Between a robot's tool flange and its gripper sits this adapter, which stays on the robot when the gripper comes off. The flange is 54 mm across with a 25 mm pilot bore, four M6 threads on a 40 mm circle between the axes, and a hole for a 6 mm locating pin 20 mm from the centre. From its face, the gripper's covers begin at 17.2 mm and leave a slot between them, 5.5 mm to each side of the flange's axis. Inside is a metal plate whose near face lies parallel to that axis, 5 mm from it on the pin's side. It has M3 threads 24.5 and 31 mm from the flange, 7.5 mm to each side. The front cover, on the pin's side, reaches 39 mm from the axis, and the back cover has two slots over these threads for the hex key. Gripper and load put 1.1 N m on the part where it enters the slot. Indoor use, 1,200 a year.

Round on one side and a narrow slot on the other: the shape is a 17 mm high disc with a tongue. I mould it in PA6-GF30, because milling it from solid would remove most of the metal, and the glass fibre keeps it stiff under the screws.

The tongue is 27.4 mm wide, 18 long and 10 deep, so it clears the 11 mm slot. One face lies on the plate. The other has three channels that leave a 4.2 mm thick web with four ribs; the M3 heads sit in the outer two channels. The ribs alone give 10.4 x 10² / 6 = 173 mm³, or about 6 MPa at 1.1 N m.

In the disc, four 11 mm wells take the M6 heads on 4 mm floors, and the rest is cored out to keep the walls even. A 24.9 mm boss centres it in the flange. The pin's seat is moulded undersize and reamed to 5.97 mm for a press fit, since moulding alone would not hold that.

The model, in FreeCAD:

```python
"""Gripper mount."""

import math
import FreeCAD as App
import Part
from FreeCAD import Vector

CLEAR = {2: 2.4, 2.5: 2.9, 3: 3.4, 4: 4.5, 5: 5.5, 6: 6.6}
LEAD_IN = 0.5
PILOT_L = 2
FLANGE_D = 54
FLANGE_PCD = 40
FLANGE_PILOT = 25
FLANGE_DOWEL = 6
WALL = 2.5
DRAFT = 1
MOUNT_H, MOUNT_FLOOR, MOUNT_WELL, MOUNT_NOSE = 17, 4, 11, (30, 38)
MOUNT_PIN = (0, FLANGE_PCD / 2)
MOUNT_PIN_SEAT = FLANGE_DOWEL - 0.03
MOUNT_PIN_BOSS = (10.2, 7)
TONGUE, TONGUE_RIBS, TONGUE_CHANNELS = (27.4, 4.2, 18), 10, ((-7.5, 7), (0, 3), (7.5, 7))  # the mount's tongue, its depth over the ribs, x and width between them
FRAME_Z = 5
MOUNT_SCREW_X, MOUNT_SCREW_Y = 7.5, (-24.5, -31)  # reached through two slots in the back cover, so the gripper comes off closed
MOUNT_SCREWS = [(side * MOUNT_SCREW_X, y) for side in (-1, 1) for y in MOUNT_SCREW_Y]


def slope(degrees):
    return math.tan(math.radians(degrees))


def ring_of(pcd):
    """Four holes on a bolt circle, between the axes."""
    side = pcd / 2 * math.sqrt(0.5)
    return [(x, y) for x in (-side, side) for y in (-side, side)]


def post(d, z0, z1, grow, seam=0):
    """A moulded post or core pin, d across at z0, that grows toward z1 by its draft.

    seam is the direction of its seam edge, in degrees from X; where the wall
    is cut away there, the rest of it stays in one face.
    """
    r0, r1 = d / 2, d / 2 + abs(z1 - z0) * slope(grow)
    if z1 < z0:
        z0, z1, r0, r1 = z1, z0, r1, r0
    cone = Part.makeCone(r0, r1, z1 - z0, Vector(0, 0, z0))
    return cone.rotated(Vector(0, 0, 0), Vector(0, 0, 1), seam)


def ring_posts(d, z0, z1, grow):
    """A post at each hole of the flange, its seam on the outside."""
    return [post(d, z0, z1, grow, math.degrees(math.atan2(y, x))).translated(Vector(x, y, 0))
            for x, y in ring_of(FLANGE_PCD)]


def rectangle(x0, x1, y0, y1, z):
    return Part.makePolygon([Vector(x0, y0, z), Vector(x1, y0, z), Vector(x1, y1, z),
                             Vector(x0, y1, z), Vector(x0, y0, z)])


def block(x0, x1, y0, y1, z0, z1, grow):
    """A rectangular rib or pocket that starts at z0 and grows toward z1 by its draft."""
    more = abs(z1 - z0) * slope(grow)
    return Part.makeLoft([rectangle(x0, x1, y0, y1, z0),
                          rectangle(x0 - more, x1 + more, y0 - more, y1 + more, z1)], True, True)


def mount_nose(inset, z0, z1):
    """The nose that lies on the front cover, or the pocket in it."""
    wide, reach = MOUNT_NOSE
    back = 9 if inset else FLANGE_PCD / 2 + 1
    sections = []
    for z in (z0, z1):
        k = z / MOUNT_H
        half = wide * (0.7 + 0.3 * k) / 2 - inset
        front = FLANGE_D / 2 - 3 + k * (reach - FLANGE_D / 2 + 3) - inset * 1.3
        sections.append(rectangle(-half, half, back, front, z))
    return Part.makeLoft(sections, True, True)


def mount_pockets():
    """What the half on the gripper's side cores out: the screws' recesses and the nose."""
    nose = mount_nose(WALL, 3, MOUNT_H + 1)
    nose = nose.cut(post(FLANGE_PILOT + 0.6, 0, MOUNT_H + 1, -0.6))
    nose = nose.cut(post(*MOUNT_PIN_BOSS, 0, 0.6).translated(Vector(*MOUNT_PIN, 0)))
    nose = nose.cut(ring_posts(MOUNT_WELL + 2 * WALL + 0.4, 0, MOUNT_H + 1, -0.6))
    return nose.Solids + ring_posts(MOUNT_WELL, MOUNT_FLOOR, MOUNT_H + 1, 0.6)


hole = CLEAR[3]

wide, thick, long = TONGUE
pilot = FLANGE_PILOT / 2 - 0.05

spigot = Part.makeCylinder(pilot, PILOT_L, Vector(0, 0, -PILOT_L))
spigot = spigot.makeChamfer(LEAD_IN, [e for e in spigot.Edges if e.BoundBox.ZMax < -PILOT_L + 0.01])
mount = post(FLANGE_D - 0.4, 0, MOUNT_H, DRAFT)
mount = mount.fuse([mount_nose(0, 0, MOUNT_H), spigot]).removeSplitter()

room = post(FLANGE_D - 2 * WALL - 1, MOUNT_H - 3, 0, DRAFT, 90)
room = room.cut(ring_posts(MOUNT_WELL + 2 * WALL + 0.4, 0, MOUNT_H, DRAFT))
side = ring_of(FLANGE_PCD)[-1][0]
room = room.cut(post(2 * pilot + 0.2, 0, MOUNT_H, DRAFT, 90))
room = room.cut(Part.makeBox(2 * side, FLANGE_D - side / 2, MOUNT_H, Vector(-side, side / 2, 0)))
core = post(2 * pilot - 2 * WALL, MOUNT_H - 3, -PILOT_L, DRAFT, 90)
core = core.cut(block(-1, 1, -pilot, pilot, -PILOT_L, MOUNT_H, 0.6))  # a web under the tongue
mount = mount.cut(room.Solids + core.Solids)

mount = mount.cut(mount_pockets())
mount = mount.cut(ring_posts(CLEAR[6], MOUNT_FLOOR, 0, DRAFT))

narrow = long * slope(0.6)
tongue = block(narrow - wide / 2, wide / 2 - narrow, FRAME_Z - TONGUE_RIBS + narrow, FRAME_Z - narrow + 0.05, MOUNT_H + long, MOUNT_H, 0.6)
tongue = tongue.cut([block(x - w / 2, x + w / 2, -TONGUE_RIBS, FRAME_Z - thick, MOUNT_H, MOUNT_H + long, 0.6) for x, w in TONGUE_CHANNELS])
mount = mount.fuse(tongue).removeSplitter()

# cored, then reamed
mount = mount.cut(Part.makeCylinder(MOUNT_PIN_SEAT / 2, MOUNT_PIN_BOSS[1], Vector(*MOUNT_PIN, 0)))
mount = mount.cut([Part.makeCylinder(hole / 2, thick + 2, Vector(x, FRAME_Z - thick - 1, -y), Vector(0, 1, 0))
                   for x, y in MOUNT_SCREWS])

result = mount.removeSplitter()
Part.show(result)
```
